Fitters open this lid to reach the plugs of a motor's encoder; the rest of the time it keeps oil and coolant out and helps the encoder lose heat. Datum: joint face z = 0, with the lid on the -z side.

- Housing: octagonal face 80 across; spigot 73.9 across, 5 long, with an O-ring of 1.5 cord 1.5 to 3.5 from the joint.
- Four M4 threads at (±35.5, ±20.5), 9 deep.
- Encoder: its back is at z = -3 and wires loop to z = -6, within 68 across.
- Heat: the encoder gives off 0.8 W and may reach 115 °C; the frame round it is at about 105 °C.
- No load but the screws and handling.
- IP65; 2,500 a year.

With only 10 °C between frame and encoder limit, I want surface. Nineteen fins, 1.8 thick and 4 high at a pitch of 4.2, add about 10,900 mm² to a back of 6,700 mm². Fins that thin call for pressure die casting, in A380, with 3 degrees of draft on each side.

The lid is an octagon 86 across and 12.5 deep with a 2.5 mm back, so its floor at z = -10 clears the wires by 4 mm. A bevel brings it down to the housing's 80 at the joint. Four pockets core out the corners.

Only the joint face and the 74 mm bore for the O-ring are turned, with 0.5 mm of stock. The screws pass outside that bore. The fins stop short of the screw heads, which are also 4 high, so nothing stands proud of the fins.

The model, in CadQuery:

```python
"""Encoder cover."""

import math
import cadquery as cq

CORE_DRAFT = 2  # degrees: the lid's sides behind the bevel; fins and cores have 3
EDGE_R = 1
DIE_STOCK = 0.5
LEAD = 0.5  # lead-in chamfers
RECESS_L = 5.5
CLEAR = {3: 3.4, 4: 4.5, 5: 5.5, 8: 9}


def four(x, y):
    return [(x, y), (-x, y), (-x, -y), (x, -y)]


COVER_SPIGOT_D = 74
COVER_AF, COVER_CLIP, COVER_BEVEL, COVER_L, COVER_WALL = 86, 18, 6.5, 12.5, 2.5
FINS, FIN_PITCH, FIN_T, FIN_H = 19, 4.2, 1.8, 4
COVER_SCREWS = four(35.5, 20.5)
COVER_POCKETS, COVER_POCKET = four(26, 31.5), (16, 4)  # core out the corners from the joint face


def octagon(across, clip):
    a, b = across / 2, across / 2 - clip
    return [(a, -b), (a, b), (b, a), (-b, a), (-a, b), (-a, -b), (-b, -a), (b, -a)]


def facing_down(z):
    """A workplane at z that looks toward -z."""
    return cq.Workplane(cq.Plane((0, 0, z), (1, 0, 0), (0, 0, -1)))


def fin_spans():
    """Middle and length of each fin; the outer ones stop short of the screw heads."""
    screw_x, screw_y = COVER_SCREWS[0]
    for k in range(FINS):
        x = (k - (FINS - 1) / 2) * FIN_PITCH
        end = min(COVER_AF / 2 - 1.5, COVER_AF - COVER_CLIP - abs(x) - 2.5)
        if abs(x) < screw_x - 5:
            yield (x, 0), 2 * end
            continue
        yield (x, 0), 2 * (screw_y - 5.5)
        if end > screw_y + 9:
            for side in (1, -1):
                yield (x, side * (end + screw_y + 5.5) / 2), end - screw_y - 5.5


def encoder_cover_casting():
    core_l = DIE_STOCK + COVER_L - COVER_WALL
    outline = octagon(COVER_AF, COVER_CLIP)
    bevel = (
        cq.Workplane("XY", origin=(0, 0, -COVER_BEVEL))
        .polyline(outline).close()
        .extrude(COVER_BEVEL, taper=24)
    )
    casting = (
        facing_down(-COVER_BEVEL)
        .polyline(outline).close()
        .extrude(COVER_L - COVER_BEVEL, taper=CORE_DRAFT)
        .union(bevel)
        .faces("<Z").edges().fillet(EDGE_R)
    )

    fins = facing_down(-COVER_L)
    for at, length in fin_spans():
        fins = fins.moveTo(*at).rect(FIN_T, length)
    casting = casting.union(fins.extrude(FIN_H, taper=3))

    room = (
        facing_down(DIE_STOCK)
        .circle(COVER_SPIGOT_D / 2 - DIE_STOCK)
        .extrude(core_l, taper=3)
        .faces("<Z").edges().fillet(1.5)
    )
    pocket = cq.Sketch().rect(*COVER_POCKET).vertices().fillet(1.9).reset()
    pockets = (
        facing_down(DIE_STOCK)
        .placeSketch(*[
            pocket.moved(cq.Location((x, y, 0), (0, 0, 1), math.degrees(math.atan2(y, x)) + 90))
            for x, y in COVER_POCKETS
        ])
        .extrude(core_l, taper=3)
    )
    return casting.cut(room).cut(pockets)


# the bore for the housing's spigot, from its mouth on the joint face to its floor
recess = (
    cq.Workplane("XZ")
    .polyline([
        (0, 0),
        (COVER_SPIGOT_D / 2 + LEAD, 0),
        (COVER_SPIGOT_D / 2, -2 * LEAD),
        (COVER_SPIGOT_D / 2, -RECESS_L),
        (0, -RECESS_L),
    ])
    .close()
    .revolve(360, (0, 0, 0), (0, 1, 0))
)
screw_holes = cq.Workplane("XY").pushPoints(COVER_SCREWS).circle(CLEAR[4] / 2).extrude(-COVER_L)

result = encoder_cover_casting().cut(recess).cut(screw_holes)
```
